If liquid gets into the base of our lab robot, it ends up on the floor pan, where the 24 V power supply also sits. Two supports, one under each end, are to keep the supply off the wet floor. Design one that serves at both ends; we need 200 a year.

The pan is flat, 2 mm thick, and has a 3.4 mm hole for each support. The supply weighs 340 g and measures 129 x 97 mm underneath. It has just two M3 threads, 5 mm deep, on the middle line of its 97 mm depth, 39 mm to either side of its centre. Keep the supports inside its outline. The spill to plan for is 50 ml, on a pan of about 464 x 376 mm with drain holes.

A spill of 50 ml spread over the pan stands only 50,000 / (464 x 376) = 0.3 mm deep, so a support 10 mm high keeps the supply well clear, even of a local puddle. That height also suits a stock screw: an M3 x 16 passes 2 mm of pan and 10 mm of support and enters the supply by 4 of its 5 mm.

Both threads lie on one line, so on short spacers the supply could rock to the front and back. I make the support 90 mm long, nearly the supply's full 97 mm depth, and 20 mm wide.

It is sawn from 20 x 10 mm aluminium flat bar and needs one 3.4 mm hole in the middle. Aluminium 6061-T6 does not rust on a wet pan. Each support carries under 2 N, so strength plays no part.

CAD program (FreeCAD, mm):

```python
"""Riser."""

import FreeCAD as App
import Part
from FreeCAD import Vector

CLEAR = {2.5: 2.9, 3: 3.4, 4: 4.5, 5: 5.5, 6: 6.6}  # ISO 273 clearance holes


def about(middle, width):
    return middle - width / 2, middle + width / 2


RISER = (20, 90, 10)


def block(x, y, z):
    return Part.makeBox(abs(x[1] - x[0]), abs(y[1] - y[0]), abs(z[1] - z[0]),
                        Vector(min(x), min(y), min(z)))


p = block(about(0, RISER[0]), about(0, RISER[1]), (0, RISER[2]))
p = p.cut(Part.makeCylinder(CLEAR[3] / 2, RISER[2] + 2, Vector(0, 0, -1)))

result = p
Part.show(result)
```
